**Background:** Inside a robot's arm a servo motor drives the elbow by a toothed belt. It needs a mount that holds it upright over its pulley and lets the belt be tensioned.

- Arm's floor, the datum: four M5 threads, 40 mm apart along the arm and 74 mm across.
- Motor: 60 mm square, shaft down, pilot 50 mm, four M4 screws on a 70 mm circle. Its flange lies 23 mm above the belt's middle.
- Belt: its middle runs 9 mm above the floor, along the arm. The pulley is 42 mm across.
- Tensioning: 2 mm either way along the arm, with the motor in place and from above.
- Belt pull at peak: 137 N m / (80 × 0.7 × 1.5) / 0.019 m = 86 N.
- Room from the motor's axis: 38 mm along the arm, sliding included, and 52 mm across.
- Annual quantity: 40.

Belt and motor fix the height: 9 + 23 = 32 mm from floor to flange. The pulley turns inside that height, so the stool is a bridge. Its arch is 60 mm wide, open at both ends for the belt, and leaves 9 mm on each side of the pulley.

The four holding screws run down through the legs from above. On the 74 mm pitch their 10 mm washers clear the motor by 2 mm, so a key reaches them with the motor in place. That makes the stool 86 mm wide with legs of 13 mm. Slots 5.5 mm wide and 4 mm longer than that give the 2 mm of travel each way.

A pull of 86 N is small for such legs. The top plate is 8 mm thick, which gives room for M4 threads two diameters deep.

It is milled from one block of 6061-T6, so there is no joint to shift when the belt is tensioned.

CAD program (CadQuery, mm):

```python
"""Elbow motor stool.

The origin lies on the motor's axis, in the face under its flange; x runs along the arm, whose floor is at z = -32.
END_FLOOR and ELBOW_BELT_Z are heights from the arm's underside.
"""

import cadquery as cq

M5_CLEAR = 5.5
LEAD_IN = 0.5
ELBOW_MOTOR = {"pilot": 50, "circle": 70, "screw": 4}
BELT_OFF = 23  # middle of the belt from a 60 mm motor's flange
STOOL_L, STOOL_W, STOOL_ARCH, STOOL_HOLES, MOTOR_PLATE_T, SLOT_PLAY = 62, 86, 60, (40, 74), 8, 4
END_FLOOR = 12
ELBOW_BELT_Z = 21
ELBOW_STOOL_H = ELBOW_BELT_Z + BELT_OFF - END_FLOOR

motor = ELBOW_MOTOR
height = ELBOW_STOOL_H

stool = (
    cq.Workplane("XY", origin=(0, 0, -height))
    .box(STOOL_L, STOOL_W, height, centered=(True, True, False))
    .edges("|Z")
    .fillet(3)
)
arch = cq.Workplane("XY", origin=(0, 0, -height)).box(
    STOOL_L, STOOL_ARCH, height - MOTOR_PLATE_T, centered=(True, True, False)
)
stool = stool.cut(arch)

# A bore that centres the motor, with a lead-in at its mouth.
stool = (
    stool.faces(">Z")
    .workplane(origin=(0, 0, 0))
    .hole(motor["pilot"])
    .faces(">Z")
    .edges(cq.selectors.RadiusNthSelector(-1))
    .chamfer(LEAD_IN)
)

stool = (
    stool.faces(">Z")
    .workplane(origin=(0, 0, 0))
    .polarArray(motor["circle"] / 2, 45, 360, 4)
    .hole(motor["screw"])
)

tension_slots = (
    cq.Workplane("XY")
    .rarray(*STOOL_HOLES, 2, 2)
    .slot2D(SLOT_PLAY + M5_CLEAR, M5_CLEAR)
    .extrude(-height)
)

result = stool.cut(tension_slots)
```
